A 52 g video transmitter, 28 mm wide, rests on a 30 mm wide plastic base on top of a drone, and must not creep off sideways. One of these parts goes on each flank of the base, 80 a year in all. From the rear of its two 2.2 mm tapping screws, the other is 10.5 mm ahead at the same height; the transmitter's underside is 5 mm above, and it reaches from 26 mm behind to 16 mm ahead. A thin camera lead leaves its front face 19 mm up, and climbs to 24 mm up at 26 mm ahead; it should be shielded from knocks at the side. Expect salt spray.

Both jobs can be done by one flat plate against the base's flank, so no bend is needed. I cut it by laser from 1.5 mm 5052 aluminium, which stands salt air bare.

A low strip runs back along the transmitter and stands 4 to 6 mm above its underside. With 1 mm of room on each side, the transmitter can shift only that far before it meets the strip. At the front an arm about 9 mm wide leans forward and rises to 28 mm above the screws, which puts it beside most of the gap that the camera lead crosses.

The two holes are 2.4 mm for the 2.2 mm screws. All corners are rounded by 1 to 3 mm, since hands reach here to fit the antenna.

The part in CadQuery (millimetres):

```python
"""Unit cheek, lying flat: x runs ahead and y up, and the rear screw is at (92, 273)."""

import cadquery as cq

CHEEK = [(67, 278, 1), (97, 265, 2), (104, 264, 2), (119, 299, 3), (111, 302, 3), (101, 282, 3), (67, 284, 1)]
CHEEK_T, CHEEK_SCREWS = 1.5, [(92, 273), (102.5, 273)]


def plate(corners, thickness):
    """A polygonal plate whose corners (x, y, radius) are rounded."""
    body = cq.Workplane("XY").polyline([c[:2] for c in corners]).close().extrude(thickness)
    for x, y, r in corners:
        body = body.edges(cq.selectors.NearestToPointSelector((x, y, thickness / 2))).fillet(r)
    return body


screws = cq.Workplane("XY").pushPoints(CHEEK_SCREWS).circle(2.4 / 2).extrude(CHEEK_T)
cheek = plate(CHEEK, CHEEK_T).cut(screws)

result = cheek
```
